A stereo camera for 1,000 m of water needs a rear cover, 30 a year. Its aluminium housing has a round-ended outline of 208 x 84 mm and a cavity of 180 x 56. From the centre of the sealing face (x along, y across), M3 threads lie at x 0 and ±62, y ±37.5, and at x ±99.5, y 0; an O-ring lies in the housing's own groove, 11 mm inside the outline. The cover also carries a cable fitting at x -40, with a 20 mm stud, a 31 mm shoulder outside and a 6 mm nut inside, where the stud reaches 24 mm in; an inertial sensor inside at x 48, with M4 screws at y ±16; and an 18 mm zinc anode on an M4 screw outside. It sees 100 bar, fresh or salt.

The cover is a plate under 10 MPa over a 56 mm span. It is milled from aluminium 6061-T6, sealing face first, and anodised, save for a bare 18 mm spot under the anode: the oxide insulates, and would cut the zinc off from the metal that it guards.

The plate is 12 mm thick, and a 5 mm spigot makes it 17 over the cavity. That gives 0.75 x 10 x (56/17)² = 81 MPa. The fitting's hole roughly doubles this at its edge, which still leaves room below the 240 MPa yield; a pressure test must confirm it. The spigot has 0.1 mm of play a side and centres the cover. The sea presses the cover shut, so eight M3 screws only have to close the joint.

The fitting gets a plain 20.2 mm hole, so a nut can draw it in without turning its cable. Plate and nut together take 23 of the stud's 24 mm. A face groove from 22 to 27.4 mm lies under its shoulder. The threads for sensor and anode are blind, so they open no path for water.

CAD program (build123d, mm):

```python
"""Camera cover."""

from build123d import *

PITCH = {2: 0.4, 3: 0.5, 4: 0.7, 5: 0.8, 6: 1, 8: 1.25, 16: 1.5, 20: 1.5, 24: 1.5}  # ports are fine-pitch
TAP_DRILL = {2: 1.6, 3: 2.5, 4: 3.3, 5: 4.2, 6: 5, 8: 6.8, 16: 14.5, 20: 18.5, 24: 22.5}
CLEAR = {2: 2.4, 3: 3.4, 4: 4.5, 5: 5.5, 6: 6.6, 8: 9, 20: 20.2}
GLAND_DEEP = 1.5
GLAND_WIDE = 2.7
PORT_LIP = 1  # from the stud's thread to the O-ring's groove; the plain hole leaves 0.9 of wall, and the water presses the ring against it
LEAD = 0.5  # lead-in chamfer
ANODE_THREAD = 7.5
SPIGOT_PLAY = 0.1
PORT_M = 20
MODULE_EAR = 10
CAMERA_W = 208
CAMERA_H = 84
COVER_T = 12
CAMERA_WALL = 14
COVER_SPIGOT = 5
CAMERA_CHAMFER = 1
COVER_SCREW_IN = 4.5
COVER_PORT_X = -40
IMU, IMU_X = (24, 22, 9), 48  # the inertial sensor's size without its ears, and its place along x
DOWN, UP = (Align.CENTER, Align.CENTER, Align.MAX), (Align.CENTER, Align.CENTER, Align.MIN)


def on_top(points, z):
    """Places on a face that looks up."""
    return [Pos(x, y, z) for x, y in points]


def on_underside(points, z):
    """Places on a face that looks down."""
    return [Pos(x, y, z) * Rot(180, 0, 0) for x, y in points]


def bore(d, depth):
    Cylinder(d / 2, depth, align=DOWN, mode=Mode.SUBTRACT)


def tapped(m, depth):
    """A blind thread with two pitches of drilled hole under it."""
    bore(m, depth)
    bore(TAP_DRILL[m], depth + 2 * PITCH[m])


def port_ring(m):
    """The bore of a port's O-ring, and of its groove."""
    return m + 2 * PORT_LIP


def port(m, depth, plain=False):
    """A fine thread or a plain hole through a wall, with the face groove for its O-ring."""
    bore(CLEAR[m] if plain else m, depth)
    with Locations((0, 0, -GLAND_DEEP)):
        add(make_ring(port_ring(m), port_ring(m) + 2 * GLAND_WIDE, GLAND_DEEP), mode=Mode.SUBTRACT)


LID_THREAD = 7.5


def camera_plan(out=0):
    """The housing's outline, grown by out."""
    with BuildSketch() as plan:
        SlotOverall(CAMERA_W + 2 * out, CAMERA_H + 2 * out)
    return plan.sketch


COVER_END_X, COVER_SCREW_R = (CAMERA_W - CAMERA_H) / 2, CAMERA_H / 2 - COVER_SCREW_IN
COVER_SCREWS = ([(x, s * COVER_SCREW_R) for s in (-1, 1) for x in (-COVER_END_X, 0, COVER_END_X)]
                + [(s * (COVER_END_X + COVER_SCREW_R), 0) for s in (-1, 1)])
IMU_SCREWS = [(IMU_X, s * (IMU[1] + MODULE_EAR) / 2) for s in (-1, 1)]


def make_ring(bore_d, d, h):
    """A flat ring, or with no bore a disc; here it shapes the O-ring's groove."""
    with BuildPart() as part:
        Cylinder(d / 2, h, align=UP)
        if bore_d:
            Hole(bore_d / 2)
    return part.part


with BuildPart() as cover:
    extrude(camera_plan(), COVER_T)
    chamfer(cover.edges().group_by(Axis.Z)[-1], CAMERA_CHAMFER)
    extrude(camera_plan(-CAMERA_WALL - SPIGOT_PLAY), -COVER_SPIGOT)
    chamfer(cover.edges().group_by(Axis.Z)[0], LEAD)
    with Locations(*on_top(COVER_SCREWS, COVER_T)):
        bore(CLEAR[3], COVER_T)
    with Locations((COVER_PORT_X, 0, COVER_T)):
        port(PORT_M, COVER_T + COVER_SPIGOT, plain=True)
    with Locations(*on_underside(IMU_SCREWS, -COVER_SPIGOT)):
        tapped(4, LID_THREAD)
    with Locations((0, 0, COVER_T)):
        tapped(4, ANODE_THREAD)

result = cover.part
```
